This upright plate closes one side of a ladling robot's turret and carries two 15.5 kg servo motors, each belted down to a reducer's input shaft with up to 750 N of pull. From the first input shaft, the second lies 305 mm across at the same height; each motor's axis is 292 mm above its input, must sink 20 and rise 5 mm, and has M10 screws on 170 × 100 mm, while brakes of 128 and 103 mm diameter on the inputs pass through the plate. Two wall edges take M8 screws at −115.5 and 467.5 mm across and −235, −60, 110 and 300 mm in height; a sensor block over each input has two M5 screws 26 mm apart at 80 mm height, with its cable leaving above it, a cover screws to the plate's side edges, the floor is at −288 mm, and 40 are built yearly. Welded to the plate are a boss for a lifting eye, at the top of its inner face, and four blocks on its outer face for the M8 jack screws that raise the motors.

Nearly everything here is a hole in one plane, so the part is a laser-cut S235 plate, 600 wide and 679 high. At 12 mm thick it can take M5 threads in its side edges for the cover, with 3.5 mm of steel on either side. Its lower edge, at −286 mm, stands 2 mm clear of the welded floor. The wall screws have only 0.5 mm of play in their holes, so if the plate rested on the floor, one that lies 1 mm high would keep them from their threads.

Slots let the jack screws tension the belts, which saves an idler. Four 12 mm slots and one 80 mm slot per motor, each 25 mm between centres, allow the drop of 20 and rise of 5.

Two large windows let the brakes through and give access to the turret. A 60 mm wide tab reaches down into each window for the sensor block. It ends 68 mm above the input shaft, 4 mm clear of the larger brake. A 14 mm hole above the block passes the sensor's cable. Eight 9 mm holes take the M8 wall screws.

The part in CadQuery (millimetres):

```python
"""Motor plate. x runs across it and y up, with the first input shaft at x = -75, y = 0; z runs outward from its inner face."""

import math
import cadquery as cq

SHOULDER_Z = 1150
PITCH = {3: 0.5, 4: 0.7, 5: 0.8, 6: 1, 8: 1.25, 10: 1.5, 12: 1.75, 16: 2, 20: 2.5}
CLEAR = {3: 3.4, 4: 4.5, 5: 5.5, 6: 6.6, 8: 9, 10: 11, 12: 13.5, 16: 17.5}
FLOOR_Z = 850
FLOOR_T = 12
DECK_Z = 1329
FRONT = -200
REAR = 400
FRONT_T = 19
REAR_T = 15
WALL_LIFT = 2  # the plate stands clear of the welded floor
BULKHEAD = 165
PLATE_T, PLATE_TOP, PLATE_CORNER, PLATE_ROWS = 12, 1543, 50, (915, 1090, 1260, 1450)
COVER_ROWS = (880, 1025, 1170, 1330)
MOTOR_YS = (-75, 230)
ADAPTER_SCREWS = (170, 100)
MOTOR_DROP = 20
MOTOR_RISE = 5
BELT_PITCH = 8
BELT_TEETH = 100
BIG_PULLEY = 30
SMALL_PULLEY = 24
BELT_R1, BELT_R2 = (teeth * BELT_PITCH / (2 * math.pi) for teeth in (BIG_PULLEY, SMALL_PULLEY))
BELT_RUN = (BELT_TEETH - (BIG_PULLEY + SMALL_PULLEY) / 2) * BELT_PITCH / 2
BELT_CENTRES = BELT_RUN - (BELT_R1 - BELT_R2) ** 2 / (2 * BELT_RUN)
SENSOR_TAB_W, SENSOR_TAB_END, SENSOR_HOLE, SENSOR_HOLE_Z = 60, 68, 14, 122  # the motor plate carries a belt sensor over each reducer's pulley
WALL_BACK = FRONT + FRONT_T


def corners_of(width, height):
    return [(a * width / 2, b * height / 2) for a in (-1, 1) for b in (-1, 1)]


def rounded_block(x0, x1, y0, y1, r):
    """A block as thick as the plate, with rounded upright edges."""
    return (
        cq.Workplane("XY")
        .center((x0 + x1) / 2, (y0 + y1) / 2)
        .rect(x1 - x0, y1 - y0)
        .extrude(PLATE_T)
        .edges("|Z")
        .fillet(r)
    )


WALL_YS = (FRONT + FRONT_T / 2, REAR - REAR_T / 2)
PLATE_SCREWS = [(y, z - SHOULDER_Z) for y in WALL_YS for z in PLATE_ROWS]
SWITCH_SCREWS = (-13, 13)
BELT_SENSOR = 80  # it counts the teeth of a reducer's pulley

WALL_FOOT, WALL_HEAD = FLOOR_Z + FLOOR_T - SHOULDER_Z, DECK_Z - SHOULDER_Z


def cut_corner_outline(foot, top, corner):
    """The plate's outline: as wide as the turret, with its upper corners cut."""
    return [(FRONT, foot), (FRONT, top - corner), (FRONT + corner, top), (REAR - corner, top), (REAR, top - corner), (REAR, foot)]


plate = (
    cq.Workplane("XY")
    .polyline(cut_corner_outline(WALL_FOOT + WALL_LIFT, PLATE_TOP - SHOULDER_Z, PLATE_CORNER))
    .close()
    .extrude(PLATE_T)
    .cut(rounded_block(WALL_BACK + 30, BULKHEAD - 50, WALL_FOOT + 40, WALL_HEAD - 35, 40))
    .cut(rounded_block(BULKHEAD + 5, REAR - REAR_T - 25, WALL_FOOT + 40, WALL_HEAD - 35, 20))
)
for y in MOTOR_YS:
    plate = plate.union(rounded_block(y - SENSOR_TAB_W / 2, y + SENSOR_TAB_W / 2, SENSOR_TAB_END, WALL_HEAD, 8))

# slots let the motors sink to take their belts, and rise to tension them
motors = [(y, BELT_CENTRES + (MOTOR_RISE - MOTOR_DROP) / 2) for y in MOTOR_YS]
adapter_screws = [(x + dx, y + dy) for x, y in motors for dx, dy in corners_of(*ADAPTER_SCREWS)]
plate = (
    plate.faces(">Z")
    .workplane(origin=(0, 0, 0))
    .pushPoints(motors)
    .slot2D(MOTOR_DROP + MOTOR_RISE + 80, 80, 90)
    .cutThruAll()
    .faces(">Z")
    .workplane(origin=(0, 0, 0))
    .pushPoints(adapter_screws)
    .slot2D(MOTOR_DROP + MOTOR_RISE + 12, 12, 90)
    .cutThruAll()
)

for points, d in (
    ([(y, SENSOR_HOLE_Z) for y in MOTOR_YS], SENSOR_HOLE),
    (PLATE_SCREWS, CLEAR[8]),
    ([(y + dy, BELT_SENSOR) for y in MOTOR_YS for dy in SWITCH_SCREWS], 5),
):
    plate = plate.faces(">Z").workplane(origin=(0, 0, 0)).pushPoints(points).hole(d)

# A blind thread, with its core hole two pitches deeper.
cover_screws = [(z - SHOULDER_Z, PLATE_T / 2) for z in COVER_ROWS]
for x, inward in ((FRONT, 1), (REAR, -1)):
    for d, depth in ((5, 10), (5 - PITCH[5], 10 + 2 * PITCH[5])):
        plate = plate.cut(
            cq.Workplane("YZ", origin=(x, 0, 0))
            .pushPoints(cover_screws)
            .circle(d / 2)
            .extrude(inward * depth)
        )

result = plate
```
